Below the stem of a food-line valve, the channel in the body runs out to the open air. This part closes it against dirt and hose water.

Distances are from the pipe's axis, along the channel:
- The stem and its bush end at 22.5 mm; the stem turns a quarter turn and must not be jammed.
- The channel is 14 mm across up to 25.5 mm, where it narrows through a 1.6 mm round to 12.7 mm.
- It opens at the body's rim, at 34.5 mm; nothing may stand out there.
- The body is split along the channel, so the part can be laid in before the halves close.
- It must not fall out or need any fixing of its own.
- No line pressure in normal use; hot wash water outside.
- 5,000 a year.

Because the body opens along the channel, a head can do the holding. It is 13.9 mm across and 3 mm thick, and cannot pass the 12.7 mm mouth. The shank is 12.6 mm, which leaves 0.05 mm a side for dirt to get past. Hose water could still seep through so fine a gap, so the shank is coated all round with food-safe silicone grease when the plug is laid in, and the grease fills the 0.05 mm. Silicone stands the hot wash, and it spares the valve's EPDM seat, which mineral grease would swell.

The whole plug is 11 mm long. Set 0.1 mm clear of the stem's end, it reaches 33.6 mm and stays 0.9 mm inside the rim.

PTFE stands the hot wash and does not scuff the stem if the two touch. With two diameters and one chamfered end, it is turned from rod and parted off; a mould would not pay for so small a piece at this number.

CAD program (CadQuery, mm):

```python
"""Plug. Z runs outward along the channel from the head's inner face, which sits 22.6 mm from the pipe's axis."""

import cadquery as cq

EDGE = 0.3
PLAY = 0.1  # on the diameter; round the shank, food-safe silicone grease fills it
CHANNEL_D = 14
CHANNEL_MOUTH = 12.7
BUSH_D = CHANNEL_D - PLAY
PLUG_LENGTH, PLUG_HEAD = 11, 3

plug = (
    cq.Workplane("XY")
    .circle(BUSH_D / 2)
    .extrude(PLUG_HEAD)
    .faces(">Z")
    .workplane()
    .circle((CHANNEL_MOUTH - PLAY) / 2)
    .extrude(PLUG_LENGTH - PLUG_HEAD)
    .faces(">Z")
    .edges()
    .chamfer(EDGE)
)

result = plug
```
